Four powder canisters stand in a row in a cabinet, over a set of hoses that must stay reachable. Design what they stand on. Measure x from the machine's left face, y from its front and z from the ground.

- Canister feet are 32 mm wide and 106 mm deep, centred at x 138, 231, 324 and 417, y 710. They stand at z 1486.
- Each full canister weighs up to 2 kg and is pulled out forwards by hand.
- The cabinet floor is at z 1431.5. Hoses fill the space above it up to z 1468, from y 657 to 726.
- An upright wall has its front face at y 797, with M4 threads at x 101 and 459, z 1497.
- From that wall, 32 mm round docks reach 33 mm forward at z 1503, in line with each canister.
- Spilt powder must not build up under the feet.
- It must come out from the front without disturbing the wall. Yearly need: 300.

A shelf that lifts out wants few screws and its own front support. One strip of 1 mm stainless 304, 380 mm wide, is laser-cut and folded into a step. The front leg drops 54.5 mm to the cabinet floor, the top lies at z 1486, and the rear edge turns up against the wall. The top's underside is 17 mm above the hoses.

The upturned edge can't run the full width, because the docks stand there. I cut it away between x 112 and 448, which leaves two tabs 22 mm wide. The nearest dock starts at x 122, so the tabs clear the docks by at least 10 mm. One M4 screw through each tab holds the shelf, and both are reached from the front.

Under each canister is a slot 100 x 10 mm for spilt powder to fall through. The 32 mm foot still bears on the sheet at both sides of it.

Between the tabs the rear edge is turned down 12 mm, with a 1 mm relief slit beside each tab. Four full canisters put about 32 N on that edge, which hangs free for 336 mm. Left as flat 1 mm sheet, it would by estimate sag 3 to 6 mm if the docks didn't catch them. A canister would lean back as it goes in and meet its dock low, and once home it would hang in the dock instead of standing on the shelf. Turned down, the edge and the 31 mm of top behind the slots form an angle with a second moment of area of about 400 mm4. It sags 5 x 32 x 336³ / (384 x 200,000 x 400) = 0.2 mm, or about 0.3 mm with the give of the tabs. The edge still passes 6 mm above the hoses when the shelf is drawn out.

The part in build123d (millimetres):

```python
"""Doser shelf."""

import math
from build123d import *

SHEET = 1
STIFF = 1.5
BEND_R = 1.5
SETBACK = BEND_R + SHEET  # from an outside corner to the start of its bend
CLEAR = {3: 3.4, 4: 4.5, 5: 5.5, 6: 6.6, 8: 9}  # clearance holes, ISO 273
CABINET_Z = 1430
CABINET_FLOOR_Z = CABINET_Z + STIFF
DOSER_XS = [138 + 93 * k for k in range(4)]
SHELF_X = (90, 470)
SHELF_Y = 650
SHELF_Z = 1486
DOSER_WALL_Y = 797
SHELF_TAB = 22
SHELF_SCREWS = [(SHELF_X[0] + SHELF_TAB / 2, SHELF_Z + SHELF_TAB / 2), (SHELF_X[1] - SHELF_TAB / 2, SHELF_Z + SHELF_TAB / 2)]
CANISTER_Y = 710
SHELF_SLOT = (100, 10)
SHELF_EDGE = 12  # height of the turned-down rear edge, which keeps the top from sagging
RELIEF = 1  # width of the slit beside each tab, and how far it runs past the bend
Z = Vector(0, 0, 1)
CUT = Mode.SUBTRACT


def side(x):
    """Sketch plane (y, z) that looks to the right."""
    return Plane.YZ.offset(x)


def front(y):
    """Sketch plane (x, z) that looks to the front."""
    return Plane.XZ.offset(-y)


def level(z):
    return Plane.XY.offset(z)


def bent_line(corners, thick, radius, offset=0):
    """Lines and arcs along a bent sheet, offset from the face that the corners (u, v[, inside radius]) follow."""
    points = [Vector(*corner[:2]) for corner in corners]
    ways = [(b - a).normalized() for a, b in zip(points, points[1:])]
    at, edges = points[0] + Z.cross(ways[0]) * offset, []
    for corner, point, before, after in zip(corners[1:], points[1:], ways, ways[1:]):
        turn = math.atan2(before.cross(after).Z, before.dot(after))
        reach = ((corner[2] if len(corner) > 2 else radius) + (thick if turn > 0 else 0)) * math.tan(abs(turn) / 2)
        start, end = point - before * reach + Z.cross(before) * offset, point + after * reach + Z.cross(after) * offset
        edges += [Edge.make_line(at, start), Edge.make_tangent_arc(start, before, end)]
        at = end
    return edges + [Edge.make_line(at, points[-1] + Z.cross(ways[-1]) * offset)]


def folded(corners, thick=SHEET, radius=BEND_R):
    """Section of a bent or spun sheet. The corners follow one face, and the metal lies to their left."""
    near, far = bent_line(corners, thick, radius), bent_line(corners, thick, radius, thick)
    section = Face(Wire([*near, Edge.make_line(near[-1] @ 1, far[-1] @ 1), *far[::-1], Edge.make_line(far[0] @ 0, near[0] @ 0)]))
    return section if section.normal_at().Z > 0 else -section


rear = DOSER_WALL_Y - SHEET
left, right = SHELF_X[0] + SHELF_TAB, SHELF_X[1] - SHELF_TAB  # between the tabs
edge = rear - 2 * SETBACK  # back of the turned-down edge
root = edge - SETBACK - RELIEF  # the slits end here
with BuildPart() as shelf:
    extrude(side(SHELF_X[0]) * folded([(rear, SHELF_Z + SHELF_TAB), (rear, SHELF_Z), (SHELF_Y, SHELF_Z), (SHELF_Y, CABINET_FLOOR_Z)]), SHELF_X[1] - SHELF_X[0])
    with BuildSketch(level(SHELF_Z - SHEET)):  # spilt powder falls through
        with Locations(*[(x, CANISTER_Y) for x in DOSER_XS]):
            SlotOverall(*SHELF_SLOT, rotation=90)
        with Locations(((left + right) / 2, (root + DOSER_WALL_Y) / 2)):
            Rectangle(right - left, DOSER_WALL_Y - root)
    extrude(amount=SHELF_TAB + SHEET, mode=CUT)
    extrude(side(left + RELIEF) * folded([(edge, SHELF_Z - SHELF_EDGE), (edge, SHELF_Z), (root, SHELF_Z)]), right - left - 2 * RELIEF)
    with BuildSketch(front(DOSER_WALL_Y)):
        with Locations(*SHELF_SCREWS):
            Circle(CLEAR[4] / 2)
    extrude(amount=SHEET, mode=CUT)

result = shelf.part
```
